- Upright shaft that swings a shutter blade under a wafer in ultra-high vacuum, 45° by hand.
- Datum: the drive flange's sealing face; up is positive.
- Two ball bearings with 8 mm bore stand at 4 to 11 mm and 57 to 64 mm.
- A magnet rotor with 8 mm bore sits on the upper bearing, from 64 to 85 mm. Its M3 set screw, at 71 mm, drives the shaft.
- A snap ring 1 mm thick, for an 8 mm shaft, lies under the lower bearing and keeps the shaft from rising.
- Blade: a tab 12 mm wide, its face 3 mm from the shaft's axis, with two holes for M3 screws at -138 and -150 mm. It weighs 60 g, centred about 125 mm off the axis.
- The blade must keep its angle to the magnet.
- Baked at 150 °C, no grease; five a year.

Bearings and rotor all have 8 mm bores, so one ground bar of 304L can run through them without a step. It is 241 mm long, from the rotor's top to 6 mm below the lower blade screw.

Stiffness is ample. The blade's weight bends the shaft with 0.6 N × 125 mm = 75 N mm. Over 160 mm of free length that tilts it by 0.0003 rad, which lowers the blade by about 0.04 mm.

Two flats, each 1 mm deep, lie on the same side, and so fix the blade's angle to the magnet. The lower one is 25 mm long; it brings the tab to 3 mm from the axis and has two M3 holes tapped right through, which trap no air. The upper one, 8 mm long, takes the rotor's set screw and keeps its burr below the ground surface, so the rotor still slides off.

A groove 1.1 mm wide and 7.6 mm in diameter holds the snap ring. The groove is turned and the flats are milled.

The part in OpenSCAD (millimetres):

```openscad
// Main shutter shaft.

$fn = 96;
eps = 0.01;

WAFER_Z = 1204;
BLADE_HOLES = [6, 18];
shaft_d = 8;
neck_z = 66;
screw = 3;
SHAFT_RING = [10.8, 7.6, 1];  // SW 8: outside, groove, thickness
RING_PLAY = 0.1;
LOWER_BEARING_Z = 4;
MAIN_SHUTTER_Z = 1348;
MAIN_REACH = MAIN_SHUTTER_Z - WAFER_Z + 12;

FLAT_DEPTH = 1;  // flats on the shafts: their depth, and their length under a set screw
SCREW_FLAT = 8;
rotor_screw_z = neck_z + 5;

reach = MAIN_REACH;
flat = 25;
top_z = neck_z + 19;
lead_in = 0.4;


// Round bar along z with both ends chamfered
module bar(d, z0, z1, lead_in) {
    r = d / 2;
    rotate_extrude()
        polygon([
            [0, z0], [r - lead_in, z0], [r, z0 + lead_in],
            [r, z1 - lead_in], [r - lead_in, z1], [0, z1]
        ]);
}

module groove(od, root, z0, z1) {
    translate([0, 0, z0])
        difference() {
            cylinder(d = od, h = z1 - z0);
            translate([0, 0, -eps])
                cylinder(d = root, h = z1 - z0 + 2 * eps);
        }
}

// Cutter for a flat on the +y side
module flat_cut(z0, z1) {
    translate([-shaft_d, shaft_d / 2 - FLAT_DEPTH, z0])
        cube([2 * shaft_d, shaft_d, z1 - z0]);
}


difference() {
    bar(shaft_d, -reach, top_z, lead_in);

    flat_cut(-reach - eps, flat - reach);
    groove(SHAFT_RING[0], SHAFT_RING[1],
           LOWER_BEARING_Z - SHAFT_RING[2] - RING_PLAY, LOWER_BEARING_Z);
    flat_cut(rotor_screw_z - SCREW_FLAT / 2, rotor_screw_z + SCREW_FLAT / 2);

    for (z = BLADE_HOLES)
        translate([0, 0, z - reach])
            rotate([90, 0, 0])
                cylinder(d = screw, h = 2 * shaft_d, center = true);
}
```
